This piece stands a stirrer's column on its base, 300 times a year. Take the column's axis and the base's top face as datum. The column is a 50 mm tube with a 2 mm wall, and its lower end sits 38 mm up. Two 18 mm bracing rods stand on the base 85 mm behind the axis and 78 mm to either side, and must be held too. The base offers four M10 threads, 86 mm in front of and 36 mm behind the axis, 79 mm to either side. A 73 N push at the top of the stand, 1,415 mm up, bends the column with up to 103 N m. Spilt solvent is wiped off with ethanol.

A tall socket on a broad sole suits a sand casting, here in aluminium A356 with 1.5° draft and powder coating. The socket rises to 128 mm and holds the tube over 90 mm, so the 103 N m becomes side forces of under 2 kN. Its bore is 50.4 mm, for the tube's tolerance. Below it the hole narrows to 42 mm, which leaves a ledge under the tube's wall. Two M8 set screws, 46 mm apart in height, press the tube against the opposite side.

The sole measures 208 x 198 x 17 mm, enough to surround all four bolts and both rods. Each rod has an 18.1 mm hole and an M6 set screw from the rear edge. The bolt holes get 24 mm machined seats, as a cast face is too rough for a washer. A further 18 mm hole behind the socket stays empty.

The part in OpenSCAD (millimetres):

```openscad
// Column foot.

$fn = 96;
eps = 0.01;

DRAFT = 1.5; // degrees, on all sand castings
BLEND = 3; // their inside corners
SLIDE = 0.1; // a clamp's bore over the bright bar that it takes
COLUMN_D = 50;
COLUMN_BORE = COLUMN_D + 0.4; // room for the tube's tolerance
BRACE_D = 18;
BRACE_X = 85; // from the column
BRACE_Y = 78;
SOLE_FRONT = -105;
SOLE_BACK = 103;
SOLE_W = 198;
SOLE_T = 17;
SOLE_R = 14;
SOLE_EDGE = 2; // rounding of the top edge
SOCKET_D = 72;
SOCKET_H = 128;
SOCKET_DEPTH = 90;
SOCKET_CORE = 42;
BOLT_X = [-86, 36];
BOLT_Y = [-79, 79];
BOLT_HOLE = 11;
BOLT_SEAT = 24;
BOLT_SEAT_Z = SOLE_T - 1.5;
SPARE_D = 18; // a hole behind the socket that stays empty

BRACES = [[BRACE_X, -BRACE_Y], [BRACE_X, BRACE_Y]];
SOCKET_TIPS = [for (z = [62, 108]) [COLUMN_D / 2, 0, z]];
SOLE_TIPS = [for (b = BRACES) [b.x + BRACE_D / 2, b.y, SOLE_T / 2]];

function arc(centre, r, from, to, n = 16) =
    [for (i = [0:n]) let (t = from + (to - from) * i / n)
        centre + r * [cos(t), sin(t)]];

// Threads through a wall, from the bore outward along x.
module tap(tips, d, wall) {
    for (tip = tips)
        translate(tip - [2, 0, 0])
            rotate([0, 90, 0])
                cylinder(d = d, h = wall + 4);
}

// One drafted corner of the sole, with its rounded top edge.
module sole_corner() {
    z = SOLE_T - SOLE_EDGE;
    r = SOLE_R - z * tan(DRAFT) - SOLE_EDGE / cos(DRAFT);
    rotate_extrude()
        polygon(concat(
            [[0, 0], [SOLE_R, 0]],
            arc([r, z], SOLE_EDGE, DRAFT, 90),
            [[0, SOLE_T]]
        ));
}

module sole() {
    hull()
        for (x = [SOLE_FRONT + SOLE_R, SOLE_BACK - SOLE_R],
             y = [-SOLE_W / 2 + SOLE_R, SOLE_W / 2 - SOLE_R])
            translate([x, y, 0])
                sole_corner();
}

// Drafted socket, blended into the sole and rounded at the rim.
module socket() {
    root_z = SOLE_T + BLEND;
    root_r = SOCKET_D / 2 + (SOCKET_H - root_z) * tan(DRAFT) + BLEND / cos(DRAFT);
    rim_z = SOCKET_H - BLEND;
    rim_r = SOCKET_D / 2 + BLEND * tan(DRAFT) - BLEND / cos(DRAFT);
    rotate_extrude($fn = 192)
        polygon(concat(
            [[0, SOLE_T - 1], [root_r, SOLE_T - 1]],
            arc([root_r, root_z], BLEND, 270, 180 + DRAFT),
            arc([rim_r, rim_z], BLEND, DRAFT, 90),
            [[0, SOCKET_H]]
        ));
}

module column_foot_casting() {
    union() {
        sole();
        socket();
    }
}

difference() {
    column_foot_casting();

    // column bore and core
    translate([0, 0, -1])
        cylinder(d = SOCKET_CORE, h = SOCKET_H + 2, $fn = 192);
    translate([0, 0, SOCKET_H - SOCKET_DEPTH])
        cylinder(d = COLUMN_BORE, h = SOCKET_DEPTH + eps, $fn = 192);

    // bolts
    for (x = BOLT_X, y = BOLT_Y)
        translate([x, y, 0]) {
            translate([0, 0, -1])
                cylinder(d = BOLT_HOLE, h = SOLE_T + 2);
            translate([0, 0, BOLT_SEAT_Z])
                cylinder(d = BOLT_SEAT, h = SOLE_T - BOLT_SEAT_Z + eps);
        }

    // braces
    for (b = BRACES)
        translate([b.x, b.y, -1])
            cylinder(d = BRACE_D + SLIDE, h = SOLE_T + 2);

    translate([BRACE_X, 0, -1])
        cylinder(d = SPARE_D, h = SOLE_T + 2);

    tap(SOCKET_TIPS, 8, 13);
    tap(SOLE_TIPS, 6, 9);
}
```
